- Front cover of a humanoid robot's abdomen; it hides the battery and carries a speaker. 50 a year.
- Datum: the robot's middle plane and the waist pitch axis.
- Fixing: two frame plates, outer faces 113 mm each side of the middle. Each has M4 threads 115 mm above the axis, at 20 and 58 mm ahead of it.
- Chest cover: its lower edge is 212 mm above the axis across the middle 124 mm, and falls to 98 mm at 140 mm out. The belly must leave no open gap behind this edge.
- Rear cover: meets at a seam 8 mm behind the axis.
- Pelvis cover: its top lies 49 mm below the axis at 40 mm ahead, and 61 mm below at 78 mm ahead. Beside the axis its top lies 47 mm below. The trunk bows 38° toward it, and also turns 120° and leans 15° each way.
- Battery: its front is 70 mm ahead of the axis.
- Speaker: 84 × 22 × 14 mm, sound from its large face.
- Indoor use, light knocks, painted to match.

The cover must follow a rounded trunk, reach two frame plates and clear the pelvis in a deep bow. At 50 a year a mould isn't worth its price, so it is printed in PA12 and painted.

- Wall: 2.2 mm.
- Top: the shell runs up behind the chest's edge, by 38 mm at the sides and 18 mm in the middle, so no gap shows. A square-edged band follows the edge 0.8 mm below it. Solid, it would be about 14 mm thick with the shell, which can warp the print, so it is hollowed from behind to a 2.2 mm face. Its upper and lower walls are 4 mm high in the middle, which comes to 2.3 mm of thickness where the band slopes.
- Bottom: the front hem ends 4 mm below the waist axis. At 38° straight ahead that leaves over 3 mm to the pelvis, which sets the limit of the bow. A hem 4 mm lower would come within about 1 mm, and a print of this size can be off by as much.
- Turned or leaning, the trunk can't bow so far. At 38° the hem would run about 1 mm into the pelvis after a quarter turn, and about 14 mm at 15° of lean. A higher hem is no cure: the shell widens upward, so 4 mm of height gains only about 1 mm here, and the speaker's seat begins 8 mm above the hem. The designer of the robot's controller is asked to hold the bow to 33° when the trunk is turned, falling to 15° at full lean; that leaves over 3 mm.
- Fixing: four 14 mm posts reach inward to the frame plates. The screw heads sit in 8 mm wells on 3 mm of nylon, so the screws stay short and a key enters from the side.
- Speaker: a flat seat inside, with a 78 × 10 mm slot in front of it.
- A field raised 1.5 mm marks the front.

The model, in CadQuery:

```python
"""Belly. Its origin lies on the floor in the robot's middle plane, z up, the front toward -y; the waist pitch axis is at y = -20, z = 1090.

The drives' sizes serve only to place the frame plates, which lie one shoulder drive's length inside SHOULDER_X."""

import math
import cadquery as cq

SHOULDER_X = 220
SHOULDER_DRIVE = 107
FRAME_X = SHOULDER_X - SHOULDER_DRIVE  # outer face of the torso's side plates
CLEAR, SINK = 4.5, 7.5  # M4 screws
WALL, SEAM = 2.2, 0.4
TORSO = [(1170, -156, 156, -130, 90, 4.5), (1200, -165, 165, -136, 95, 4.8), (1270, -184, 184, -145, 105, 5.4), (1340, -197, 197, -149, 112, 6), (1395, -200, 200, -149, 113, 6),
         (1436, -198, 198, -141, 107, 5.6), (1468, -192, 192, -114, 92, 5), (1492, -176, 176, -78, 64, 4), (1505, -140, 140, -52, 38, 3), (1510, -100, 100, -36, 20, 2.5)]
BELLY = [(1076, -118, 118, -86, 68, 3.2), (1102, -138, 138, -104, 77, 3.7), (1124, -146, 146, -116, 81, 4.2), (1190, -155, 155, -125, 86, 4.5), (1260, -170, 170, -133, 92, 5), (1320, -178, 178, -135, 96, 5)]
BELLY_HEM = [(-140, 1086), (-84, 1086), (-20, 1096), (100, 1122)]  # seen from the side; in front it clears the pelvis in a bow of 38 degrees
TORSO_SEAM_Y, TORSO_HEM_Z = -12, 1188
ARCH = [(62, 1302), (140, TORSO_HEM_Z), (220, TORSO_HEM_Z)]  # half of the chest's lower edge, seen from the front
ARCH_BAND = 19
BELLY_PLATE, PLATE_PROUD = [(46, 1262), (122, 1164), (106, 1123)], 1.5  # half of the raised field under the band
SPEAKER_Z, SPEAKER_SLOT = 1106, (78, 10)
SPEAKER_Y = -96
BELLY_LUGS = [(-78, 1205), (-40, 1205)]


def oval(z, x0, x1, y0, y1, n):
    """A superellipse across Z at z, as two splines."""
    x, y, edges = (x0 + x1) / 2, (y0 + y1) / 2, []
    for high in (y1 - y, y0 - y):
        fine = []
        for k in range(401):
            c, s = math.cos(k * math.pi / 400), math.sin(k * math.pi / 400)
            fine.append(cq.Vector(x + (x1 - x) * math.copysign(abs(c) ** (2 / n), c), y + high * (abs(s) ** (2 / n) if 0 < k < 400 else 0), z))
        run = [0]
        for a, b in zip(fine, fine[1:]):
            run.append(run[-1] + (b - a).Length)
        points = [fine[0]]
        for k in range(1, 16):
            s = run[-1] * k / 16
            i = sum(r <= s for r in run) - 1
            points.append(fine[i] + (fine[i + 1] - fine[i]) * ((s - run[i]) / (run[i + 1] - run[i])))
        points.append(fine[-1])
        ways = [cq.Vector(0, math.copysign(run[-1] / 16, way * high), 0) for way in (1, -1)]
        edges.append(cq.Edge.makeSpline(points, tangents=ways, parameters=list(range(17)), scale=False))
    return cq.Wire.assembleEdges(edges)


def even(rows, count=14):
    """Rows at even steps, on curves that pass through the given ones and never overshoot them."""
    steps = [math.hypot(b[0] - a[0], max(abs(v - u) for u, v in zip(a[1:5], b[1:5]))) for a, b in zip(rows, rows[1:])]
    rates = [[(v - u) / h for u, v in zip(a, b)] for a, b, h in zip(rows, rows[1:], steps)]
    slopes = [rates[0], *([2 * p * q / (p + q) if p * q > 0 else 0 for p, q in zip(a, b)] for a, b in zip(rates, rates[1:])), rates[-1]]
    out, count = [], min(count + 6, 2 * len(rows) + 1)
    for i in range(count):
        s, k = i * sum(steps) / (count - 1), 0
        while k < len(steps) - 1 and s > steps[k]:
            s, k = s - steps[k], k + 1
        t, h = s / steps[k], steps[k]
        out.append([(1 + 2 * t) * (1 - t) ** 2 * a + t * (1 - t) ** 2 * h * p + t * t * (3 - 2 * t) * b + t * t * (t - 1) * h * q for a, b, p, q in zip(rows[k], rows[k + 1], slopes[k], slopes[k + 1])])
    return out


def inset(rows, wall):
    """The rows of the face that lies one wall further in."""
    out = []
    for k, row in enumerate(rows):
        a, b = rows[max(k - 1, 0)], rows[min(k + 1, len(rows) - 1)]
        leans = [math.atan2((b[i] - a[i]) * (1 if i % 2 else -1), b[0] - a[0]) for i in range(1, 5)]
        lean = sum(leans) / 4
        sides = [row[i] + wall * (1 if i % 2 else -1) * max((1 - math.sin(lean) * math.sin(t)) / math.cos(t), 0.2) for i, t in enumerate(leans, 1)]
        out.append([row[0] - wall * math.sin(lean), *sides, row[5]])
    return out


def form(rows, wall=0):
    """A smooth solid through rows. With wall: the room inside it, which runs out of each end."""
    rows = even(rows)
    if wall:
        first, last = rows[0][0] - 1, rows[-1][0] + 1
        rows = inset(rows, wall)
        rows[0][0] = min(rows[0][0], first)
        rows[-1][0] = max(rows[-1][0], last)
    return cq.Workplane(obj=cq.Solid.makeLoft([oval(*row) for row in rows]))


def both(half):
    """Half an outline, from the middle outward, and its mirror image."""
    return [(-x, z) for x, z in half[::-1]] + half


def arch(drop, back):
    """All that lies under the chest's lower edge, moved down by drop, from y = -200 to back."""
    edge = [(x, z - drop) for x, z in both(ARCH)]
    return (
        cq.Workplane("XZ", origin=(0, back, 0))
        .polyline([*edge, (220, 900), (-220, 900)])
        .close()
        .extrude(back + 200)
        .edges("|Y")
        .filter(lambda e: abs(e.Center().x) < 200)
        .fillet(40)
    )


def lug_rods(x, d, length):
    """Rods at the lugs on both sides, from x outward."""
    rods = cq.Workplane("YZ", origin=(x, 0, 0)).pushPoints(BELLY_LUGS).circle(d / 2).extrude(length)
    return rods.mirror("YZ", union=True)


def make_belly():
    core = form(BELLY, WALL / 2)

    # the band under the chest's edge
    band = (
        form(TORSO, 1.2)
        .intersect(arch(SEAM * 2, -80).cut(arch(ARCH_BAND, -80)))
        .intersect(cq.Workplane().box(2 * 134, 1000, 4000))
        .cut(core)
    )

    # hollows the band from behind; the walls over and under it are 4 high, so that they aren't too thin where it slopes
    room = (
        form(TORSO, 1.2 + WALL)
        .intersect(arch(SEAM * 2 + 4, -100).cut(arch(ARCH_BAND - 4, -100)))
        .intersect(cq.Workplane().box(2 * (134 - WALL), 1000, 4000))
    )

    field = (
        cq.Workplane("XZ", origin=(0, -60, 0))
        .polyline(both(BELLY_PLATE))
        .close()
        .extrude(140)
        .edges("|Y")
        .filter(lambda e: e.Center().z < 1200)
        .fillet(24)
        .edges("|Y")
        .edges(">Z")
        .fillet(40)
    )
    plate = form(BELLY, -PLATE_PROUD).intersect(field).cut(core)

    # a shell; the posts stay standing in its room
    speaker_post = cq.Workplane(origin=(0, -200, SPEAKER_Z)).box(90, SPEAKER_Y + 200, 24, centered=(True, False, True))
    inside = form(BELLY, WALL).cut(speaker_post).cut(lug_rods(FRAME_X, 14, 80))
    hem = cq.Workplane("YZ").polyline([*BELLY_HEM, (100, 1000), (-140, 1000)]).close().extrude(200, both=True)
    part = (
        form(BELLY)
        .cut(inside)
        .intersect(arch(-38, TORSO_SEAM_Y - SEAM / 2))
        .cut(hem)
    )

    # the screws' holes through the lugs, and the wells for their heads
    part = part.cut(lug_rods(FRAME_X - 1, CLEAR, 121)).cut(lug_rods(FRAME_X + 3, SINK + 0.5, 117))

    speaker = cq.Workplane("XZ", origin=(0, SPEAKER_Y + 1, SPEAKER_Z)).slot2D(*SPEAKER_SLOT).extrude(SPEAKER_Y + 201)
    return part.union(band).union(plate).cut(room).cut(speaker)


result = make_belly()
```
